Two LR41 cells, 7.9 mm across and 3.6 mm thick, have to stay locked in the back of a toy head that children pull with 90 N. With the datum on the neck axis at the head's underside (z up, face toward −y), the cells lie in line along x, 0.1 mm apart, centred at y 2.5, z 13.3. Contacts 3 mm wide take 2.2 mm at each end. They hang from a circuit board whose back is at y −1.8, with a 2.4 mm hole at x 8, z 6.9 and a 1.7 mm hole at x −8. A 6 mm wide film leaves rearward from between the cells. The front half meets this one at y = 0 and has 1.8 mm pilot holes at x ±10.3, z 13.3, starting at y −1.8. Both halves close round a 10 mm neck collar and the ear trunnions at z 26.2, 4.4 mm at x ±3 and 4 mm at x ±12. A flange on the collar, up to 8.8 mm in radius, turns inside the head at z 2 to 3.6. O-rings of 1 mm cord brake these joints: one of 10 mm bore round the collar at z 0.45, and one of 3 mm bore on each ear at x ±1.45. Between its trunnions each ear has a barrel, 7.2 mm across and 7.2 mm long, centred at x ±7.5 and 1.3 mm above the trunnions' axis; it swings from 29° back to 34° forward. Indoor use; 1,000,000 a year.

The cell box is moulded in one with the shell, so the board can be its lid and no separate holder is needed. Injection-moulded ABS with 1.8 mm walls does this, drawn along y without slides. The box is 8.4 mm high for the 7.9 mm cells. A curved saddle under each cell sets its depth, and a channel at each end takes a contact.

The board lands on a screw boss in one lower corner and a 1.5 mm peg in the other. The trim to the skull would cut the peg off square at y −3, 1.2 mm high and without its rounded end. That would still reach through the 0.8 mm board, but the peg is added after the trim, at its full 2 mm, so that the board slips over it easily. Beside the box, two 6.8 mm bosses sink the heads of the shell screws in 4.6 mm wells over a 1.8 mm floor.

The film leaves through a slit of 7.2 × 1 mm, too narrow for a 3.6 mm cell to pass. Short jaws reach 1.5 mm forward under the ear trunnions, so the ears lie in place before the front half goes on. The neck bore is 10.2 mm for the 10 mm collar.

CAD program (FreeCAD, mm):

```python
"""Head rear."""

import math
import FreeCAD as App
import Part
from FreeCAD import Vector

WALL = 1.8
DRAFT, RIB_DRAFT = 1, 0.6
RIB = 1.0  # thickness at the tip
LIP_H, LIP_PLAY, LIP_OUTSIDE = 0.8, 0.1, 0.9  # stepped joint between two halves
LEAD_IN = 0.3
FIT = 0.1
PLAY = 0.2
RING_GAP = 0.8
RING_SEAT = 1.1
PILOT_D = 1.8
SCREW_HOLE_D = 2.4
BOSS_D = 4.4
WELL_D, WELL_WALL, WELL_FLOOR = 4.6, 1.1, 1.8  # the recess that sinks a screw's head
NECK_Z = 59
EAR_Z = 85.2
EAR_X = 7.5
COLLAR_D = 10
CROWN_Z, CROWN_X, CHEEK_Z, CHEEK_X, JOWL_X, HEAD_EDGE = 30, 13.3, 14.5, 17.3, 12.5, 2.2
HEAD_FACETS = [
    ((0, 0, CROWN_Z), (5, 0, CROWN_Z), (0, -10, CROWN_Z - 0.3)),  # crown
    ((0, 0, 0), (5, 0, 0), (0, -10, 0.2)),  # underside
    ((CROWN_X, 0, CROWN_Z), (CHEEK_X, 0, CHEEK_Z), (CHEEK_X - 0.2, -5, CHEEK_Z)),  # temple
    ((JOWL_X, 0, 0), (CHEEK_X, 0, CHEEK_Z), (CHEEK_X - 0.2, -5, CHEEK_Z)),  # side of the jaw
]
NAPE_Y = 12.5
NAPE_FACETS = [
    ((0, NAPE_Y, 0), (5, NAPE_Y, 0), (0, NAPE_Y, 5)),
    ((0, 8, CROWN_Z), (5, 8, CROWN_Z), (0, NAPE_Y, 23)),
    ((12, 6, 30), (17, 5, 14.5), (10, NAPE_Y, 14.5)),
]
EAR_H = EAR_Z - NECK_Z
NOTCH_REAR = 5.4
BEARING_REAR_Z = 22.4
BEARING_X, BEARING_JAW = (0.7, 12.6), 1.5  # the rear's bearings reach forward under the trunnions
HEAD_SCREW_X, BOARD_Y, CELL_Y, CELL_Z = 10.3, -1.8, 2.5, 13.3
HEAD_SCREWS = [Vector(HEAD_SCREW_X, BOARD_Y, CELL_Z), Vector(-HEAD_SCREW_X, BOARD_Y, CELL_Z)]
CELL_D = 7.9
CELL_H = 3.6
CONTACT_W = 3
CONTACT_ROOM = 2.2
STRIP_T = 0.1
STRIP_W = 6
STACK = 2 * CELL_H + STRIP_T
BOARD_FIX_X, BOARD_FIX_Z, BOARD_POST_D = 8, -6.4, 2.4  # a screw in one lower corner of the board and a peg in the other; the height is from the cells' middle
BARREL_D = 7.2
BARREL_L = 7.2
EAR_DROP = 1.3  # the trunnions lie this far under the barrel's middle, which leaves a thick roof over them
OUTER_D = 4
OUTER_L = 1.8
INNER_D = 4.4
END_PLAY = 0.1
PIN_D = 1.5
PIN_L = 2
X, Y, Z = Vector(1, 0, 0), Vector(0, 1, 0), Vector(0, 0, 1)


def slope(degrees):
    return math.tan(math.radians(degrees))


def behind(facets):
    """The same facets on the other side of the seam."""
    return [[(x, -y, z) for x, y, z in facet] for facet in facets]


def planes(facets):
    """Each facet and its mirror image, as a point and a normal that faces outward."""
    for facet in facets:
        for side in (1,) if facet[0][0] == 0 else (1, -1):
            a, b, c = [Vector(side * x, y, z) for x, y, z in facet]
            normal = (b - a).cross(c - a)
            normal.normalize()
            yield a, normal if normal.dot(a - Vector(0, 0, 12)) > 0 else normal * -1


def mirrored(*spans):
    """Rectangles (x0, x1, z0, z1) and their mirror images."""
    return list(spans) + [(-x1, -x0, z0, z1) for x0, x1, z0, z1 in spans]


def centred(x, z):
    """The rectangle round the cells' middle that reaches x and z to each side."""
    return (-x, x, CELL_Z - z, CELL_Z + z)


def drafted(spans, y, height, angle=DRAFT):
    """Pads on rectangles at y that run to the rear and narrow by their draft."""
    d = height * slope(angle)
    return [Part.makeWedge(x0, y, z0, z0 + d, x0 + d, x1, y + height, z1, z1 - d, x1 - d) for x0, x1, z0, z1 in spans]


def standing(spans, y, reach=18):
    """Ribs of the rear shell: their tips lie at y, and they thicken toward the wall."""
    return drafted(spans, y, reach, -RIB_DRAFT)


def boss(tip, d, reach=18):
    """A round boss of the rear shell, which thickens toward the wall."""
    return Part.makeCone(d / 2, d / 2 + reach * slope(RIB_DRAFT), reach, tip, Y)


def skull_body(inset=0.0):
    """The solid rear of the head, smaller all round by inset; it runs on past the seam."""
    body = Part.makeBox(50, 26, 40, Vector(-25, -3, -5))
    for point, normal in planes(behind(HEAD_FACETS) + NAPE_FACETS):
        body = body.cut(Part.makeCylinder(100, 100, point - normal * inset, normal))
    body = body.Solids[0]
    return body.makeFillet(HEAD_EDGE - inset, [e for e in body.Edges if e.CenterOfMass.y > -2.9])


def lip(half):
    """The stepped joint of two shells: the rear's rebate that takes the front's lip."""
    outline = [f for f in skull_body(LIP_OUTSIDE).common(half).Faces if f.CenterOfMass.y < 0.001][0]
    top = BEARING_REAR_Z - PLAY + LIP_PLAY
    return outline.extrude(Y * (LIP_H + PLAY)).common(Part.makeBox(60, 30, top + 10, Vector(-30, -10, -10)))


def screw_wells(screws):
    """What a rear shell leaves open for its screws: a well for the head and a hole for the shank."""
    wells = []
    for screw in screws:
        wells.append(boss(screw + Y * WELL_FLOOR, WELL_D))
        wells.append(Part.makeCylinder(SCREW_HOLE_D / 2, WELL_FLOOR, screw, Y))
    return wells


def pilot_hole(point, depth, d=PILOT_D):
    """A pilot hole with its lead-in, from the point to the rear."""
    return [
        Part.makeCone(d / 2 + LEAD_IN, d / 2, LEAD_IN, point, Y),
        Part.makeCone(d / 2, d / 2 - depth * slope(RIB_DRAFT), depth - LEAD_IN, point + Y * LEAD_IN, Y),
    ]


def head_openings():
    """The notches for the ears' barrels, and the half bore for the neck collar with the seat of its ring."""
    inner, outer, under = EAR_X - BARREL_L / 2 - END_PLAY, EAR_X + BARREL_L / 2 + END_PLAY, EAR_H + EAR_DROP - BARREL_D / 2 - 2 * PLAY
    openings = drafted(mirrored((inner, outer, under, CROWN_Z + 2)), 0, NOTCH_REAR, RIB_DRAFT)
    openings.append(Part.makeCylinder((COLLAR_D + PLAY) / 2, WALL + 2.5, Vector(0, 0, -2), Z))
    openings.append(Part.makeCylinder(COLLAR_D / 2 + RING_GAP, RING_SEAT + 2, Vector(0, 0, -2), Z))
    return openings


def trunnion_bores():
    length = 2 * (EAR_X + OUTER_L + END_PLAY) + BARREL_L
    bore = Part.makeCylinder((OUTER_D + PLAY) / 2, length, Vector(-length / 2, 0, EAR_H), X)
    bore = bore.makeChamfer(LEAD_IN, [e for e in bore.Edges if isinstance(e.Curve, Part.Circle)])
    return [bore, Part.makeCylinder((INNER_D + PLAY) / 2, 2 * EAR_X, Vector(-EAR_X, 0, EAR_H), X)]


def cell_box():
    """Walls round the two cells, with a saddle under each cell and a channel at each end for a contact. The board is its lid."""
    x, z, end, channel = STACK / 2 + 0.3, CELL_D / 2 + 0.25, STACK / 2 + CONTACT_ROOM, CONTACT_W / 2 + 0.3
    walls = standing([centred(x + RIB, z + RIB), centred(HEAD_SCREW_X - WELL_D / 2, channel + RIB)], BOARD_Y)
    box = walls[0].fuse(walls[1]).removeSplitter()
    for room in drafted([centred(x, z), centred(end, channel)], BOARD_Y, 20, RIB_DRAFT):
        box = box.cut(room)
    cells = Part.makeCylinder(CELL_D / 2 + FIT, STACK, Vector(-STACK / 2, CELL_Y, CELL_Z), X)
    saddles = standing(mirrored((STACK / 4 - RIB / 2, STACK / 4 + RIB / 2, CELL_Z - z, CELL_Z + z)), CELL_Y + CELL_D / 4)
    return box.multiFuse([saddle.cut(cells) for saddle in saddles]).removeSplitter()


inner, outer = EAR_X - BARREL_L / 2, EAR_X + BARREL_L / 2
screw, peg = [Vector(side * BOARD_FIX_X, BOARD_Y, CELL_Z + BOARD_FIX_Z) for side in (1, -1)]

parts = [boss(point, WELL_D + 2 * WELL_WALL) for point in HEAD_SCREWS]
parts.append(boss(screw, BOSS_D))
parts.append(boss(peg, BOARD_POST_D))
parts += standing(mirrored((BEARING_X[0], inner, BEARING_REAR_Z, CROWN_Z), (outer, CHEEK_X, BEARING_REAR_Z, CROWN_Z)), 0)
under = [EAR_H - (d + PLAY) / 2 - 0.05 for d in (INNER_D, OUTER_D)]
jaws = mirrored((BEARING_X[0], inner - END_PLAY, BEARING_REAR_Z, under[0]), (outer + END_PLAY, BEARING_X[1], BEARING_REAR_Z, under[1]))
parts += [jaw.mirror(Vector(0, 0, 0), Y) for jaw in drafted(jaws, 0, BEARING_JAW)]
fittings = cell_box().multiFuse(parts).removeSplitter()
fittings = fittings.common(skull_body(WALL / 2))
pin = Part.makeCone(PIN_D / 2, PIN_D / 2 - PIN_L * slope(DRAFT), PIN_L, peg, Y * -1)
pin = pin.makeFillet(LEAD_IN, [e for e in pin.Edges if e.CenterOfMass.y < BOARD_Y - PIN_L + 0.01])
fittings = fittings.fuse(pin).removeSplitter()  # after the trim, which would cut off its rounded end

half = Part.makeBox(60, 30, 50, Vector(-30, 0, -10))
rear = skull_body().common(half)
rear = rear.cut(lip(half))
rear = rear.cut(skull_body(WALL))
rear = rear.fuse(fittings).removeSplitter()

# the slit for the pull strip
r = 0.5
h = (STRIP_W + 1.2) / 2 - r
a, b = Vector(r, NAPE_Y, CELL_Z - h), Vector(r, NAPE_Y, CELL_Z + h)
c, d = Vector(-r, NAPE_Y, CELL_Z + h), Vector(-r, NAPE_Y, CELL_Z - h)
slit = Part.Face(Part.Wire([
    Part.LineSegment(a, b).toShape(),
    Part.Arc(b, Vector(0, NAPE_Y, CELL_Z + h + r), c).toShape(),
    Part.LineSegment(c, d).toShape(),
    Part.Arc(d, Vector(0, NAPE_Y, CELL_Z - h - r), a).toShape(),
])).extrude(Vector(0, -WALL, 0))

openings = head_openings() + trunnion_bores() + screw_wells(HEAD_SCREWS)
openings += pilot_hole(screw, NAPE_Y - WALL - BOARD_Y - 2)
openings.append(slit)
for opening in openings:
    rear = rear.cut(opening)

result = rear.removeSplitter()
Part.show(result)
```
